- One of two equal pieces that raise a cast machine base off its floor plate, on opposite sides of the vertical axis (datum).
- Below: a 20 mm steel plate, to which it is joined for good.
- Above: the base's foot, 790 square. On this side it has M20 screws at (±272, 372) and (±372, 272), reaching 29 mm into this piece, and a 16 mm dowel at (210, 350). All eight screw seats of the two pieces must lie in one plane.
- Thirteen cables up to 17 thick, in a row 204 wide, run in along the x axis; the middle must be free to a radius of 355.
- Tilt of up to 21.6 kN m about x pulls this side up with about 34 kN.
- 200 a year.

The cables settle the shape. This half ends 115 mm from the x axis, which leaves a 230 mm way for the 204 mm row, and its inside is cut to a radius of 362. The outside follows the foot, 800 × 810 over both halves, with corners clipped by 68.

It is flame-cut from S235, a usual way to cut weldable plate this thick. Stock is left on top, and both halves are faced together once they are welded down; that puts the seats in one plane.

The finished height is 50 mm. That holds M20 threads 34 deep with their tap run-out below. The pull is 34 / 4 = 8.5 kN a screw. An 8.5 mm hole goes on through the floor of each thread. The dowel hole is reamed 20 deep.

CAD program (CadQuery, mm):

```python
"""Plinth half."""

import cadquery as cq

PLINTH_X, PLINTH_Y, PLINTH_CLIP, PLINTH_T = 400, 405, 68, 50
PLINTH_ROOM_R, PLINTH_GAP = 362, 230  # cable way between the halves
FOOT_BOLT = (272, 372)
FOOT_DOWEL = (210, 350)
PITCH = {3: 0.5, 4: 0.7, 5: 0.8, 6: 1, 8: 1.25, 10: 1.5, 12: 1.75, 16: 2, 20: 2.5}


def corners(x, y, about=(0, 0)):
    return [(about[0] + a * x, about[1] + b * y) for a, b in ((1, 1), (-1, 1), (-1, -1), (1, -1))]


def tapped(d, depth):
    pitch = PITCH[d]
    pilot, deep = round(d - pitch + 0.01, 1), depth + 2.5 * pitch
    return turned([(0, 0), (d / 2, 0), (d / 2, -depth), (pilot / 2, -depth), (pilot / 2, -deep), (0, -deep - 0.3 * pilot)])


def reamed(d, depth):
    pilot, deep = d - 0.2, depth + 1.5
    return turned([(0, 0), (d / 2, 0), (d / 2, -deep), (0, -deep - 0.3 * pilot)])


def turned(profile):
    return cq.Workplane("XZ").polyline(profile).close().revolve(360, (0, 0, 0), (0, 1, 0))


FOOT_BOLTS = corners(*FOOT_BOLT) + corners(*FOOT_BOLT[::-1])
PLINTH_BOLTS = [p for p in FOOT_BOLTS if p[1] > 0]


def make_plinth_half():
    x, y, clip, gap = PLINTH_X, PLINTH_Y, PLINTH_CLIP, PLINTH_GAP / 2
    outline = [(x, gap), (x, y - clip), (x - clip, y), (clip - x, y), (-x, y - clip), (-x, gap)]
    room = cq.Workplane("XY").circle(PLINTH_ROOM_R).extrude(PLINTH_T)
    clamps = cq.Workplane("XY").pushPoints(PLINTH_BOLTS).circle(8.5 / 2).extrude(PLINTH_T)
    part = cq.Workplane("XY").polyline(outline).close().extrude(PLINTH_T).cut(room).cut(clamps)

    foot = tapped(20, 34)
    for spot in PLINTH_BOLTS:
        part = part.cut(foot.translate((*spot, PLINTH_T)))
    return part.cut(reamed(16, 20).translate((*FOOT_DOWEL, PLINTH_T)))


result = make_plinth_half()
```
